- Carries the circuit board that reads a magnetic guide tape on the floor, under a tape-guided robot.
- Heights count from the floor, distances forward from the drive axle.
- Above: a steel deck, underside at 106 mm. Between two openings it offers a solid strip from 50 to 95 mm ahead, with two M4 threads in it, 69 mm ahead and 60 mm apart across the robot.
- Below: the board, 150 x 30 mm, centred 110 mm ahead. It hangs on two M3 standoffs, 60 mm apart across the robot, whose upper ends seat at 38 mm.
- The board's sensors measure a weak magnetic field.
- Load: board and cover, well under 0.5 kg, with the jolts of 4 mm door strips. Mop splashes reach it.
- 150 a year.

The board sits lower and further forward than the strip it hangs from, so a Z-shaped bracket joins the two. Steel near the sensors would bend the field they measure. Aluminium 5052 doesn't, it folds well, and it stands damp without paint.

The sheet is 4 mm thick and 80 mm wide. The load hardly stresses it; the thickness gives the standoffs a full M3 thread, so there are no nuts above the board. The width keeps the holes, which are 60 mm apart, 10 mm from the edges.

The upper flange runs back from the web and lies against the solid strip, with two 4.5 mm holes for its screws. The lower flange runs forward 40 mm from the web's middle, and its threads lie 26 mm ahead of it, over the board's centre line. Both bends have an inner radius of 6 mm, one and a half sheet thicknesses, as handbooks ask for this sheet in its usual temper, H32. At 4 mm, one thickness, the outside of the bends may crack. The screws and standoffs clear the bends.

The model, in CadQuery:

```python
"""Sensor hanger. z is the height from the floor; x points forward from the web's middle, which lies 84 mm ahead of the drive axle."""

import cadquery as cq

DECK_Z = 106
HANGER_T, HANGER_W, HANGER_LOW, HANGER_FLANGES, HANGER_BOLTS = 4, 80, 38, (26, 40), 60
HANGER_REACH = 26
HANGER_BOLT_BACK = 15


def hanger_outline():
    """The strip's outline in x and z, with sharp bends."""
    h = HANGER_T / 2
    back, front = -HANGER_FLANGES[0], HANGER_FLANGES[1]
    return [
        (back, DECK_Z),
        (h, DECK_Z),
        (h, HANGER_LOW + HANGER_T),
        (front, HANGER_LOW + HANGER_T),
        (front, HANGER_LOW),
        (-h, HANGER_LOW),
        (-h, DECK_Z - HANGER_T),
        (back, DECK_Z - HANGER_T),
    ]


def bend_edges(*points):
    """Selects the two edges along y at the given points in x and z."""
    (x1, z1), (x2, z2) = points
    return cq.selectors.NearestToPointSelector((x1, 0, z1)) + cq.selectors.NearestToPointSelector((x2, 0, z2))


sensor_hole = 3

outline = hanger_outline()

# sheet bent at an inner radius of 1.5 t
part = (
    cq.Workplane("XZ")
    .polyline(outline)
    .close()
    .extrude(HANGER_W / 2, both=True)
    .edges(bend_edges(outline[2], outline[6]))
    .fillet(1.5 * HANGER_T)
    .edges(bend_edges(outline[1], outline[5]))
    .fillet(2.5 * HANGER_T)
)

result = (
    part.copyWorkplane(cq.Workplane("XY", origin=(0, 0, DECK_Z)))
    .pushPoints([(-HANGER_BOLT_BACK, s * HANGER_BOLTS / 2) for s in (1, -1)])
    .hole(2 * 2.25)
    .copyWorkplane(cq.Workplane("XY", origin=(0, 0, DECK_Z)))
    .pushPoints([(HANGER_REACH, s * HANGER_BOLTS / 2) for s in (1, -1)])
    .hole(sensor_hole)
)
```
